- Outer wall of a floor robot's docking station. It encloses mains parts, so V-0 plastic; splashes occur. 30,000 a year.
- Datum: floor z 0, middle plane x 0, y rearward.
- Stands on a plinth rim at z 62: 392 mm wide at y 79 and y 333.5, 400 at y 222, corner radius 25. Locating tongues rise 5 mm, 3.65 mm inside that outline.
- Carries the edge of a deck plate, z 339.5 to 342, lying 7.05 mm inside the same outline and sealed all round.
- Front: robot's entrance, 352 wide, up to z 112; upright light ring, 118 x 24, centred at z 227.
- Left: fan exhaust mouth behind the wall, y 117 to 193, z 124 to 226.
- Rear: service opening x ±150, z 118 to 214. Its cover seats at y 335.5, with 2.9 mm screws at x 0 and ±140, z 113 and 219.
- Above: latch tabs reach down to z 357 at the front, tank handles to z 359.5 at the rear.

The wall closes in mains parts, so I mould it in V-0 ABS. It is one piece, 3.5 mm thick, and both faces lean 0.5 degrees so that a core 275 mm deep lets go. Three straight slides form the front window, the side vent and the rear opening; the robot's entrance runs out through the lower edge.

At z 337 the wall steps inward. Core and cavity meet there, and six ledges rise from it to z 339.5 to carry the deck. The rim above leaves the deck nearly 0.3 mm at its edge, which the sealant fills.

The front rim stops at z 345, so fingers have 12 mm under the latch tabs. The rear rises to 359, just below the handles. The vent is 311 holes of 3.2 mm on a 5 mm pitch, small enough to keep fingers out. It is centred on the fan's mouth and ends 1.8 mm inside the mouth's upper and lower edges. Two more rows on top, 27 holes, would reach 6.9 mm above the mouth and let splashes into the room with the mains parts. Round the rear opening a raised rim and six screw bosses give the cover a flat seat on the leaning wall.

CAD program (build123d, mm):

```python
"""Station shell."""

import math
from build123d import *

DRAFT = 0.55  # on the rear opening, its rim, bosses and pilot holes; the walls have SHELL_DRAFT
BOSS_D = 6.2
PILOT_D = 2.3
FRONT_Y, CREASE_Y, BACK_Y, CORNER_HALF, CREASE_HALF, CORNER_R = 79, 222, 333.5, 196, 200, 25
PLINTH_Z, RIM_Z, RAISED_RIM_Z, RIM_STEP_Y, SHELL_WALL, SHELL_DRAFT = 62, 345, 359, (254, 268), 3.5, 0.5
BAY_HALF = 176
BAY_Z = 112
RING_Z = 227
RING_L = 118
RING_W = 24
VENT_Y, VENT_Z, VENT_W, VENT_H, VENT_PITCH = 155, 175, 70, 96, 5  # centred on the fan's mouth, and all within it
HATCH = (-150, 150, 118, 214)
HATCH_Y = 335.5
DECK_TOP = 342
SIDE = Plane.YZ
CUT = Mode.SUBTRACT
FRONT = Plane.XZ  # its z is -y
SIDES = (1, -1)


def polar(radius, angle, about=(0, 0)):
    return (about[0] + radius * math.cos(math.radians(angle)), about[1] + radius * math.sin(math.radians(angle)))


def facing_up(face):
    return face if face.normal_at().Z > 0 else -face


def poly(*corners):
    """An outline through corners (x, y) or (x, y, radius)."""
    face = facing_up(Face(Wire.make_polygon([c[:2] for c in corners])))
    for x, y, radius in (c for c in corners if len(c) > 2 and c[2]):
        face = face.fillet_2d(radius, [min(face.vertices(), key=lambda v: math.hypot(v.X - x, v.Y - y))])
    return face


def rect(x0, x1, y0, y1, radius=0):
    x0, x1 = sorted((x0, x1))
    return poly((x0, y0, radius), (x1, y0, radius), (x1, y1, radius), (x0, y1, radius))


def disc(diameter, at=(0, 0)):
    return Face(Wire.make_circle(diameter / 2, Plane((*at, 0))))


def discs(diameter, places):
    return [disc(diameter, at) for at in places]


def path(*points):
    """A closed outline of lines; a point in a list of its own is the middle of an arc."""
    edges, start, via = [], points[0], None
    for point in (*points[1:], points[0]):
        if isinstance(point, list):
            via = point[0]
            continue
        edges.append(Edge.make_three_point_arc(start, via, point) if via else Edge.make_line(start, point))
        start, via = point, None
    return facing_up(Face(Wire(edges)))


def belt(a, radius_a, b, radius_b):
    """Two circles and their tangents."""
    along = math.degrees(math.atan2(b[1] - a[1], b[0] - a[0]))
    off = math.degrees(math.acos((radius_a - radius_b) / math.dist(a, b)))
    return path(polar(radius_a, along + off, a), [polar(radius_a, along + 180, a)], polar(radius_a, along - off, a),
                polar(radius_b, along - off, b), [polar(radius_b, along, b)], polar(radius_b, along + off, b))


def pill(length, width, at=(0, 0), angle=0):
    reach = (length - width) / 2
    return belt(polar(-reach, angle, at), width / 2, polar(reach, angle, at), width / 2)


def prism(outlines, start, end, draft=None, on=Plane.XY):
    """The outlines, drawn at start and extruded to end, narrowing by the draft."""
    draft = DRAFT * (abs(end - start) > 3) if draft is None else draft
    solids = []
    for face in (f for outline in (outlines if isinstance(outlines, list) else [outlines]) for f in outline.faces()):
        solid = Solid.extrude(Pos(0, 0, start) * facing_up(face), (0, 0, end - start))
        if draft:
            solid = solid.draft([f for f in solid.faces() if abs(f.normal_at().Z) < 0.01], Plane((0, 0, start), z_dir=(0, 0, end - start)), draft)
        solids.append(on.location * solid)
    return solids[0] if len(solids) == 1 else Compound(solids)


def pad(outlines, start, end, draft=None, on=Plane.XY):
    add(prism(outlines, start, end, draft, on).solids())


def pocket(outlines, start, end, draft=None, on=Plane.XY):
    add(prism(outlines, start, end, draft, on).solids(), mode=CUT)


def bore(outlines, start, end, on=Plane.XY):
    """A seat or short hole without draft."""
    pocket(outlines, start, end, 0, on)


HATCH_SCREWS = [(x, z) for x in (HATCH[0] + 10, 0, HATCH[1] - 10) for z in (HATCH[2] - 5, HATCH[3] + 5)]


def station_plan(inset=0):
    side = [(CORNER_HALF - inset, FRONT_Y + inset, CORNER_R - inset), (CREASE_HALF - inset, CREASE_Y), (CORNER_HALF - inset, BACK_Y - inset, CORNER_R - inset)]
    return poly(*side, *((-c[0], *c[1:]) for c in reversed(side)))


def hatch(grow=0):
    x0, x1, z0, z1 = HATCH
    return rect(x0 - grow, x1 + grow, z0 - grow, z1 + grow, 4 + grow)


with BuildPart() as shell:
    pad(station_plan(), PLINTH_Z, RAISED_RIM_Z + 1, SHELL_DRAFT)
    bore(poly((60, RIM_Z), (RIM_STEP_Y[0], RIM_Z, 5), (RIM_STEP_Y[1], RAISED_RIM_Z, 5), (340, RAISED_RIM_Z), (340, 370), (60, 370)), -210, 210, SIDE)
    chamfer([e for e in shell.edges() if e.bounding_box().min.Z > RIM_Z - 0.1 and abs(e.center().X) > 1 or e.center().Z > RIM_Z - 0.1], 1.2)
    pocket(station_plan(SHELL_WALL), PLINTH_Z, DECK_TOP - 5, SHELL_DRAFT)
    pocket(station_plan(6.8), DECK_TOP - 5, RAISED_RIM_Z + 2, -SHELL_DRAFT)
    # ledges under the deck
    ledges = [rect(s * 188.6, s * 200, 175, 275) for s in SIDES] + [rect(x - 6, x + 6, y - 9, y + 9) for x in (-60, 74) for y in (FRONT_Y + 4, BACK_Y - 4)]
    pad([ledge & station_plan(5) for ledge in ledges], DECK_TOP - 5, DECK_TOP - 2.5)
    bore(poly((-BAY_HALF - 0.25, PLINTH_Z - 1), (BAY_HALF + 0.25, PLINTH_Z - 1), (BAY_HALF - 0.25, BAY_Z, 10), (-BAY_HALF + 0.25, BAY_Z, 10)), -70, -100, FRONT)
    bore(pill(RING_L + 0.2, RING_W + 0.2, (0, RING_Z), 90), -70, -90, FRONT)
    columns, rows, rise = int(VENT_W / VENT_PITCH), int(VENT_H / VENT_PITCH / 0.866), VENT_PITCH * 0.866
    bore([disc(3.2, (VENT_Y + (i - (columns - 1 - k % 2) / 2) * VENT_PITCH, VENT_Z + (k - rows / 2) * rise)) for k in range(rows + 1) for i in range(columns - k % 2)], -205, -190, SIDE)
    # the hatch, with a rim and bosses for its cover
    pad([hatch(12) - hatch(10)] + discs(BOSS_D, HATCH_SCREWS), 2.5 - BACK_Y, -HATCH_Y, None, FRONT)
    pocket([hatch()] + discs(PILOT_D, HATCH_SCREWS), -HATCH_Y, 6 - BACK_Y, None, FRONT)

result = shell.part
```
